- Foot of a lid's counterbalance: it carries a coil spring and the tube that guides it, above the instrument's sheet-metal floor.
- Datum: the floor's upper face, on the spring's vertical axis.
- Spring: 24.5 mm outside, 21.8 mm mean diameter. It must stand 23.8 mm above the floor, and presses down with 238 N when the lid is shut.
- Guide tube: 16 mm outside, upright on the axis, joined permanently. Its lower end is 15.8 mm above the floor.
- Two M4 tie rods, 18 mm ahead of and behind the axis, cage the spring. They need a nut above and below the spring's seat.
- The floor has four 4.5 mm holes, 11 mm to each side and 37 mm ahead and behind. The caged unit goes in whole, so only the floor's underside can be reached.
- Free room: 46 mm ahead, 78 behind, 23 to the left, 30 to the right.
- 1,500 a year, indoors.

A hat folded from one strip gives the raised seat, two legs and two feet with four bends. The space beneath takes the tube's end and the lower tie-rod nuts.

The seat spans 54 mm between leg centres, and the tube's 16.2 mm hole leaves 21.8 mm of its 38 mm width. Treated as hinged at the legs, it sees 119 N × (27 − 7) mm = 2,380 N mm. Over 21.8 × 2² / 6 = 14.5 mm³ that is 164 MPa, under the 235 MPa yield of S235. Sheet of 1.5 mm would reach 290 MPa, so it is 2 mm.

The legs stand 52 mm apart inside, which leaves about 4 mm beside the nuts. The feet make it 90 mm long, just inside the room ahead.

The feet are tapped M4, as nobody can hold a nut there. Just under three turns of thread are enough, because the spring presses the feet down. Plain mild steel welds cleanly to the tube, and the pair is zinc plated afterwards.

The part in build123d (millimetres):

```python
"""Post bracket, drawn where it sits in the instrument.

The spring's axis is at x = -98, y = 412, and the floor's upper face at z = 17.2. Ahead is -Y, left is -X.
"""

from build123d import *

Y = Vector(0, 1, 0)
Z = Vector(0, 0, 1)
CUT, SIDES = Mode.SUBTRACT, (1, -1)
BOTTOM = 16
T = 1
T_FRAME = 1.2
FLOOR = BOTTOM + T_FRAME
CLEAR = {2: 2.4, 2.5: 2.9, 3: 3.4, 4: 4.5}
CAM_X = -92
CAM_T = 12
CAM_Y = 412
POST_X = CAM_X - CAM_T / 2
POST_SEAT = 41
POST_SCREWS = [(POST_X + s * 11, CAM_Y + t * 37) for s in SIDES for t in SIDES]
TIE_RODS = [(POST_X, CAM_Y + s * 18) for s in SIDES]  # they keep the lift spring captive


def on_z(z, points):
    return [(x, y, z) for x, y in points]


def about(middle, size):
    return middle - size / 2, middle + size / 2


def block(x, y, z, mode=Mode.ADD):
    low, size = [min(v) for v in (x, y, z)], [abs(v[1] - v[0]) for v in (x, y, z)]
    add(Solid.make_box(*size, Plane(low)), mode=mode)


def rods(d, way, length, points=((0, 0, 0),), mode=Mode.ADD):
    add([Solid.make_cylinder(d / 2, length, Plane(p, z_dir=way)) for p in points], mode=mode)


def drill(d, way, depth, points=((0, 0, 0),)):
    rods(d, way, depth, points, CUT)


def flange(corner, out, up, width, leg, t=T):
    """A right-angle bend of radius t and its leg. corner: the middle of the outer edge, as if it were sharp."""
    with BuildSketch(Plane(corner, x_dir=out, z_dir=out.cross(up))) as section:
        with Locations((-2 * t, 2 * t)):
            Circle(2 * t)
            Circle(t, mode=CUT)
            Rectangle(2 * t, 2 * t, align=(Align.MIN, Align.MAX), mode=Mode.INTERSECT)
        with Locations((0, 2 * t)):
            Rectangle(t, leg - 2 * t, align=(Align.MAX, Align.MIN))
    extrude(section.sketch, width / 2, both=True)


t = 2
with BuildPart() as part:
    block(about(POST_X, 38), about(CAM_Y, 56 - 4 * t), (POST_SEAT - t, POST_SEAT))
    for s in SIDES:
        flange((POST_X, CAM_Y + s * 28, POST_SEAT), s * Y, -Z, 38, POST_SEAT - FLOOR - 2 * t, t)
        flange((POST_X, CAM_Y + s * (28 - t), FLOOR), -Z, s * Y, 38, 19, t)
    drill(16.2, -Z, t, [(POST_X, CAM_Y, POST_SEAT)])
    drill(CLEAR[4], -Z, t, on_z(POST_SEAT, TIE_RODS))
    drill(4, Z, t, on_z(FLOOR, POST_SCREWS))

result = part.part
```
